Hold a photoelectric sensor that looks at the exit magazine. The bracket fixes to the end of a square post with one M5 screw. Take that screw's axis and the post's end face as datum.

The sensor's mounting face is 58 mm in front of the axis and at right angles to the post's end face. Its two M2.5 screws come from the front, 25 mm above the axis, at 13 and 27 mm from the end face toward the magazine. The sensor's body reaches 5 mm above and 26 mm below those screws. The fitter must be able to shift it by 1.5 mm forward or back.

A shield stands 33 mm from the end face, on the magazine's side. A gripper's fingers pass underneath, no higher than 52 mm below the axis. The sensor weighs 12 g. We need 30 a year.

Two faces at right angles and almost no load call for bent sheet. I cut it by laser from 2.5 mm stainless steel and fold it once. That thickness gives an M2.5 thread five turns, so the sensor screws straight into the sheet and needs no nuts behind it.

The leg on the post has a slot 5.5 mm wide with 3 mm of travel, which gives the 1.5 mm each way. The other leg ends 1 mm short of the shield and backs the sensor over its height.

The lower edge is 12 mm below the screw's axis, so the fingers pass 40 mm under it. Above, the first leg is only 22 mm high at the post and rises to 34 mm toward the bend, while the sensor's leg is 44 mm high. Stainless steel needs no coating on the cut edges.

CAD program (FreeCAD, mm):

```python
"""Exit angle. The M5 screw's axis is at x = -62, z = 362, and the post's end face at y = -157; +x points to the front, +y toward the magazine and +z up."""

import FreeCAD as App
import Part
from FreeCAD import Vector

UP, REAR, FAR = Vector(0, 0, 1), Vector(-1, 0, 0), Vector(0, 1, 0)
CLEAR = {2: 2.4, 2.5: 2.9, 3: 3.4, 4: 4.5, 5: 5.5, 6: 6.6, 8: 9.0}

EYE_T = 2.5
SIDE_Y = (-121, -111)
ANGLE_Y = -157
ANGLE_X = -4
STUD_AT = (-62, 362)
GAP_EYE = (-137, 387)


def prism(points, way):
    return Part.Face(Part.makePolygon(points + points[:1])).extrude(way)


def slot(x, y, z, d, long, depth):
    """A slot lengthwise in x, cut toward +y; `long` is the distance between the centres of its ends."""
    r, h = d / 2, long / 2
    a, b = Vector(x - h, y, z - r), Vector(x + h, y, z - r)
    c, e = Vector(x + h, y, z + r), Vector(x - h, y, z + r)
    edges = [
        Part.LineSegment(a, b).toShape(),
        Part.Arc(b, Vector(x + h + r, y, z), c).toShape(),
        Part.LineSegment(c, e).toShape(),
        Part.Arc(e, Vector(x - h - r, y, z), a).toShape(),
    ]
    return Part.Face(Part.Wire(edges)).extrude(FAR * depth)


def round_bend(shape, x, y, radius):
    """Fillet the upright edge at x, y."""
    edges = [
        e for e in shape.Edges
        if e.BoundBox.ZLength > 1 and abs(e.CenterOfMass.x - x) < 1e-3 and abs(e.CenterOfMass.y - y) < 1e-3
    ]
    return shape.makeFillet(radius, edges)


# Bent sheet
z = (350, 394)
rear, end = STUD_AT[0] - 8, SIDE_Y[0] - 4
outer = (ANGLE_X, ANGLE_Y - EYE_T)
inner = (ANGLE_X - EYE_T, ANGLE_Y)
corners = [(rear, outer[1]), outer, (outer[0], end), (inner[0], end), inner, (rear, inner[1])]
angle = prism([Vector(u, v, z[0]) for u, v in corners], UP * (z[1] - z[0]))
angle = round_bend(angle, *inner, EYE_T)
angle = round_bend(angle, *outer, 2 * EYE_T)

corners = [(-75, 372), (-38, 372), (-14, 384), (3, 384), (3, 400), (-75, 400)]
angle = angle.cut(prism([Vector(u, ANGLE_Y - 5, v) for u, v in corners], FAR * 11))

angle = angle.cut(slot(STUD_AT[0], ANGLE_Y - EYE_T, STUD_AT[1], CLEAR[5], 3, EYE_T))

for y in (GAP_EYE[0] - 7, GAP_EYE[0] + 7):
    angle = angle.cut(Part.makeCylinder(2.5 / 2, EYE_T, Vector(ANGLE_X, y, GAP_EYE[1]), REAR))

result = angle.removeSplitter()
Part.show(result)
```
